- Two of these hold the cover of a 48 V busbar and insulate the live stud tips that come through it: 100,000 a year.
- Datum: the cover's top face, on the stud axis.
- Stud: M10 x 1.5, standing 7 mm above the face, ±0.5 mm, with a 0.5 mm chamfer at its tip.
- The cover has an 11 mm hole and a flat land 27 mm across round it. A wall 12 mm high rises 15.7 mm from the axis on one side.
- It must always tighten on the cover, never on the stud's end.
- Turned by fingers only, up to 1 N m, giving about 270 N of pull.
- Height up to 25 mm. Flame retardant to V-0, in damp air.

A closed plastic nut does both jobs, clamping and insulating. PA6 V0 is tough enough for a moulded thread that is undone at each service, and injection moulding on an unscrewing core forms the thread without a second operation.

The thread is 9.5 mm deep. That is 2.5 mm past the nominal stud tip, so even the longest stud leaves 2 mm and the nut seats on the cover. After the lead-in chamfers about 6 mm engages, or 4 turns.

The hexagon is 17 mm across flats, so its face covers the rim of the 11 mm hole, and its corners, 9.8 mm from the axis, clear the wall by nearly 6 mm. A rounded dome brings the height to 18.5 mm. Left solid above the thread it would be 9 mm thick and sink as it cooled, so a 7 mm core hollows it and leaves 3 mm at the top. The outside is drafted 1 degree from the bearing face, where the mould parts.

The model, in FreeCAD:

```python
"""Cap nut."""

from math import cos, radians, sin, tan

import FreeCAD as App
import Part
from FreeCAD import Vector

DRAFT, EDGE_R = 1, 0.5
STUD_L = 35
BAR_TOP = 17
BAR_T = 6.5  # 1.8 A a mm2 of brass at 250 A
BAR_Z = BAR_TOP - BAR_T
LEDGE_Z = 5.5
SHOULDER_H = 33
SHOULDER_Z = LEDGE_Z + SHOULDER_H
CAP_FLATS = 17
CAP_HEX_H = 7.5
CAP_D = 15.5
CAP_H = 18.5
CAP_THREAD, CAP_CORE, CAP_CROWN = 10, 7, 3
TIP_PLAY = 2.5  # over the stud's tip, so that the cap always tightens on the cover
CAP_DEEP = BAR_Z + STUD_L - SHOULDER_Z + TIP_PLAY


def peg(d, root, tip, angle=DRAFT):
    """A drafted pin or hole, d across at the height of its root."""
    height = abs(tip - root)
    return Part.makeCone(d / 2, d / 2 - height * tan(radians(angle)), height,
                         Vector(0, 0, root), Vector(0, 0, tip - root))


def cap_room():
    """The blind M10 thread of a cap nut and the hollow of its dome"""
    top = CAP_H - CAP_CROWN
    room = peg(CAP_CORE, CAP_DEEP, top)
    room = room.makeFillet(CAP_CROWN, [e for e in room.Edges if abs(e.CenterOfMass.z - top) < 1e-4])
    thread = Part.makeCylinder(CAP_THREAD / 2, CAP_DEEP)
    mouth = Part.makeCone(CAP_THREAD / 2 + EDGE_R, CAP_THREAD / 2, EDGE_R)
    return room.multiFuse([thread, mouth]).removeSplitter()


def hexagon(flats, z):
    """A hexagonal wire at height z, with a corner on +x."""
    r = flats / 2 / cos(radians(30))
    points = [Vector(r * cos(radians(a)), r * sin(radians(a)), z) for a in range(0, 360, 60)]
    return Part.makePolygon(points + points[:1])


top_flats = CAP_FLATS - 2 * CAP_HEX_H * tan(radians(DRAFT))
cap = Part.makeLoft([hexagon(CAP_FLATS, 0), hexagon(top_flats, CAP_HEX_H)], True, True)

# Half section of the dome: a drafted side, then an arc that is level at the top
side_l = CAP_H - CAP_HEX_H - CAP_D / 2
foot = Vector(CAP_D / 2, 0, CAP_HEX_H)
shoulder = foot + Vector(-side_l * sin(radians(DRAFT)), 0, side_l * cos(radians(DRAFT)))
crown = Vector(0, 0, CAP_H)
centre = Vector(0, 0, CAP_HEX_H)
rise = CAP_H - shoulder.z
dome_r = (shoulder.x ** 2 + rise ** 2) / (2 * rise)
middle = Vector(dome_r * sin(radians(45)), 0, CAP_H - dome_r + dome_r * cos(radians(45)))
profile = Part.Wire([
    Part.LineSegment(foot, shoulder).toShape(),
    Part.Arc(shoulder, middle, crown).toShape(),
    Part.LineSegment(crown, centre).toShape(),
    Part.LineSegment(centre, foot).toShape(),
])
dome = Part.Face(profile).revolve(Vector(0, 0, 0), Vector(0, 0, 1), 360)
cap = cap.fuse(dome).removeSplitter()

# The dome's foot is the only closed edge at the top of the hexagon
dome_foot = [e for e in cap.Edges
             if len(e.Vertexes) == 1 and abs(e.Vertexes[0].Z - CAP_HEX_H) < 1e-4]
cap = cap.makeFillet(EDGE_R / 2, dome_foot)
cap = cap.cut(cap_room())

result = cap
Part.show(result)
```
